Four quadcopter arms, each 7 mm thick, need a plate on top of them that holds them down and carries the electronics. Measured from the craft's centre, M3 arm screws come up from below at (±32.5, ±22), where they end in 5 mm round standoffs on top of the plate, and at (±25.6, ±9.8), where they must find a thread; a board stack stands on M3 screws on a 30.5 mm square, also driven from below, with live battery joints above (-20.5, ±4). Full thrust of 15 N at each motor pulls about 94 N at the outer screws and 79 N at the inner ones, under steady vibration; 400 are needed a year.

Eight of the twelve screws need a thread here, and 2.5 mm of laminate can't hold one. So the plate has eight 4.2 mm holes for press nuts, put in from the top. Screw tension then pulls each nut's flange down onto the plate instead of out of it.

Phenolic laminate suits the place because it insulates under the battery joints. It is routed from sheet, which costs no tool at this volume.

The outline goes only where the load is: a waist round the stack and four lobes under the standoffs. Each lobe leaves about 3 mm of material outside its 3.2 mm hole. A standoff's end bears on about 8.6 mm², so 94 N adds 11 MPa, which the laminate takes easily. The 18 mm square window saves mass between the stack holes.

The part in FreeCAD (millimetres):

```python
"""Clamp plate."""

import math
import FreeCAD as App
import Part
from FreeCAD import Vector

M3_CLEAR = 3.2
PRESS_NUT_SHANK_D = 4.2
MOTOR_X, MOTOR_Y = 68.5, 86.0
POST_X, POST_Y = 32.5, 22.0  # the standoffs stand on the arms' centre lines
CLAMP_T = 2.5
EDGE_CHAMFER = 0.5
ARM_ANGLE = math.degrees(math.atan2(MOTOR_Y - POST_Y, MOTOR_X - POST_X))
ARM_SIN, ARM_COS = math.sin(math.radians(ARM_ANGLE)), math.cos(math.radians(ARM_ANGLE))
ARM_SCREW_PITCH = 14.0
ROOT_X, ROOT_Y = POST_X - ARM_SCREW_PITCH * ARM_COS, POST_Y - ARM_SCREW_PITCH * ARM_SIN
STACK_PITCH = 30.5  # the standard flight stack's hole square
CLAMP_OUTLINE = [(-29, 0, 10), (-32, 13, 6), (-39.5, 21, 4.5), (-33, 28.5, 4.5), (-25, 21.5, 6), (-17, 20.5, 6)]  # a quarter
CLAMP_WINDOW = (18.0, 18.0, 4.0)
ROTORS = {"front left": (-1, -1, 177), "front right": (-1, 1, 179), "rear right": (1, 1, -11), "rear left": (1, -1, 6)}
CORNERS = [(sx, sy) for sx, sy, _ in ROTORS.values()]


def both_sides(half):
    """A whole outline from the corners on its +y side."""
    return half + [(x, -y, *rest) for x, y, *rest in reversed(half) if y]


def outline(corners):
    """A face through corners (x, y, radius)."""
    points = [Vector(x, y, 0) for x, y, _ in corners]
    arcs = []
    for i, (_, _, radius) in enumerate(corners):
        p = points[i]
        to_last = (points[i - 1] - p).normalize()
        to_next = (points[(i + 1) % len(points)] - p).normalize()
        half_angle = to_last.getAngle(to_next) / 2
        setback = radius / math.tan(half_angle)
        middle = (to_last + to_next).normalize() * (radius / math.sin(half_angle) - radius)
        arcs.append((p + to_last * setback, p + middle, p + to_next * setback))
    edges = []
    for i, (start, middle, end) in enumerate(arcs):
        edges.append(Part.Arc(start, middle, end).toShape())
        edges.append(Part.LineSegment(end, arcs[(i + 1) % len(arcs)][0]).toShape())
    return Part.Face(Part.Wire(edges))


def four(x, y):
    return [(sx * x, sy * y) for sx, sy in CORNERS]


def rim_of(part):
    return max(part.Faces, key=lambda f: f.CenterOfMass.z).OuterWire.Edges


plate = outline(both_sides(CLAMP_OUTLINE + [(-x, y, r) for x, y, r in reversed(CLAMP_OUTLINE)])).extrude(Vector(0, 0, CLAMP_T))
plate = plate.makeChamfer(EDGE_CHAMFER, rim_of(plate))

width, depth, radius = CLAMP_WINDOW
window = outline(both_sides([(-width / 2, depth / 2, radius), (width / 2, depth / 2, radius)]))
cutters = [window.extrude(Vector(0, 0, CLAMP_T))]
for x, y in four(POST_X, POST_Y):
    cutters.append(Part.makeCylinder(M3_CLEAR / 2, CLAMP_T, Vector(x, y, 0)))
for x, y in four(ROOT_X, ROOT_Y) + four(STACK_PITCH / 2, STACK_PITCH / 2):
    cutters.append(Part.makeCylinder(PRESS_NUT_SHANK_D / 2, CLAMP_T, Vector(x, y, 0)))

result = plate.cut(cutters)
Part.show(result)
```
